The wrist's tilt axis runs in a ball bearing in the forearm. Please keep that bearing from coming out.

The datum is the milled face round its seat. The bearing is 55 × 72 × 9 mm and lies flush with this face. Only the outer ring may be touched, and its side face runs from 67 to 72 mm diameter. The recess above the face is 81 mm across. It is widened by four round spots of 13 mm, centred on an 80 mm circle at 0°, 90°, 180° and 270°, each with an M3 thread in the middle. A belt pulley turns 15.5 mm above the face.

When the forearm is rolled on its side, wrist and tool push along the axis. Count on 300 N with acceleration. The tray is covered and dry, and quantities are 400 a year.

A thin flat ring is all that 300 N needs. I laser-cut it from 2 mm mild steel S235, tumble it and zinc-plate it. With its screw heads it stays far below the pulley.

The inside is 67 mm, so the ring covers the full side face of the bearing's outer ring and touches nothing that turns. The outside is 79 mm, 1 mm clear of the recess all round.

The screws lie on an 80 mm circle, just outside that ring. Four round ears of 5 mm radius surround the 3.4 mm holes and fit into the 13 mm spots.

Each screw takes 75 N. The bearing pushes about 5 mm inside the screw, which bends a 10 mm wide strip of the plate with 75 × 5 / (10 × 2² / 6) = 56 MPa. Mild steel carries that easily.

CAD program (build123d, mm):

```python
"""Bearing retainer."""

import math
from build123d import *

CLEAR = {3: 3.4, 4: 4.5, 5: 5.5, 6: 6.6, 8: 9, 10: 11, 12: 13.5, 16: 18}


def ring(circle, count, first=0.0):
    return [(circle / 2 * math.cos(a), circle / 2 * math.sin(a)) for a in (math.radians(first + 360 * k / count) for k in range(count))]


J5_FLANGE_D = 79
RETAINER_CIRCLE = 80
RETAINER_SCREWS = ring(RETAINER_CIRCLE, 4)
RETAINER_THICK = 2

with BuildPart() as retainer:
    with BuildSketch():
        Circle(J5_FLANGE_D / 2)
        Circle(67 / 2, mode=Mode.SUBTRACT)
        with Locations(*RETAINER_SCREWS):
            Circle(5)
            Circle(CLEAR[3] / 2, mode=Mode.SUBTRACT)
    extrude(amount=RETAINER_THICK)

result = retainer.part
```
